Each brush roller of a floor scrubber is driven by a short toothed belt on the outside of a steel end plate. The belt needs a cover against litter, splash and fingers.

Datum: axis of the roller's pulley, on the plate's outer face.
- Roller pulley 32 mm over its flanges; motor pulley 18.5 mm, 58.1 mm away. Both end 19 mm above the plate.
- Four screw heads of 5.7 mm lie at 45 degrees to the belt on a 28 mm circle round the motor's axis and shift by 0.8 mm either way when the belt is tensioned.
- The plate, 4 mm thick, can be tapped where it is free.
- The robot's skin is 24 mm from the plate.
- The floor can come as near as 25 mm below the datum.
- 2,400 a year.

The cover follows the belt: two round ends, 21 and 20 mm in radius, joined by straight sides. The large end stays 4 mm off the floor at its nearest. The small end is wider than its pulley needs, because the motor's screw heads reach 17.4 mm from the axis with the belt adjusted, and the inside is 18 mm.

It is 22 mm high with a 2 mm roof, so the pulleys have 1 mm of air and the skin 2 mm.

One M4 screw holds it, 32 mm from the datum, between the two runs of the belt. It sits at the bottom of a well moulded into the cover, where it clamps plastic straight onto the plate and needs only a short screw.

ABS, injection moulded, suits a thin shell at 2,400 a year. Walls are 2 mm, round the well 1.6 mm, with 1 degree of draft, and the outer edge is rounded at 2 mm.

CAD program (build123d, mm):

```python
"""Belt cover."""

import math
from build123d import *

Z = Vector(0, 0, 1)
CUT = Mode.SUBTRACT
DRAFT = 1
BELT_SPAN = 58.1
COVER_R, COVER_HIGH, COVER_SCREW = (21, 20), 22, 32


def rod(at, way, d, length, draft=0):
    """A cylinder from a point; with draft it widens on its way."""
    plane = Plane(at, z_dir=way)
    return Solid.make_cone(d / 2, d / 2 + length * math.tan(math.radians(draft)), length, plane) if draft else Solid.make_cylinder(d / 2, length, plane)


def wrap(r1, r2):
    """The outline round two circles that stand a belt's span apart."""
    lean = math.asin((r1 - r2) / BELT_SPAN)
    a, b = Vector(r1 * math.sin(lean), r1 * math.cos(lean)), Vector(BELT_SPAN + r2 * math.sin(lean), r2 * math.cos(lean))
    c, d = Vector(b.X, -b.Y), Vector(a.X, -a.Y)
    return Wire([Edge.make_line(d, c), Edge.make_three_point_arc(c, (BELT_SPAN + r2, 0), b), Edge.make_line(b, a), Edge.make_three_point_arc(a, (-r1, 0), d)])


def cover_form(inset=0):
    return Solid.make_loft([Pos(0, 0, z) * wrap(*(r - inset - z * math.tan(math.radians(DRAFT)) for r in COVER_R)) for z in (-inset, COVER_HIGH - inset)], ruled=True)


def cover_well(wall=0):
    return rod((COVER_SCREW, 0, 2 - wall), Z, 8.4 + 1.6 * wall, COVER_HIGH, DRAFT)


with BuildPart() as cover:
    add(cover_form())
    fillet(cover.edges().group_by(Axis.Z)[-1], 2)
    add([cover_form(2).cut(cover_well(2)), cover_well(), rod((COVER_SCREW, 0, 0), Z, 4.5, 3)], mode=CUT)
    add(rod((0, 0, COVER_HIGH - 0.8), Z, 7, 1), mode=CUT)

result = cover.part
```
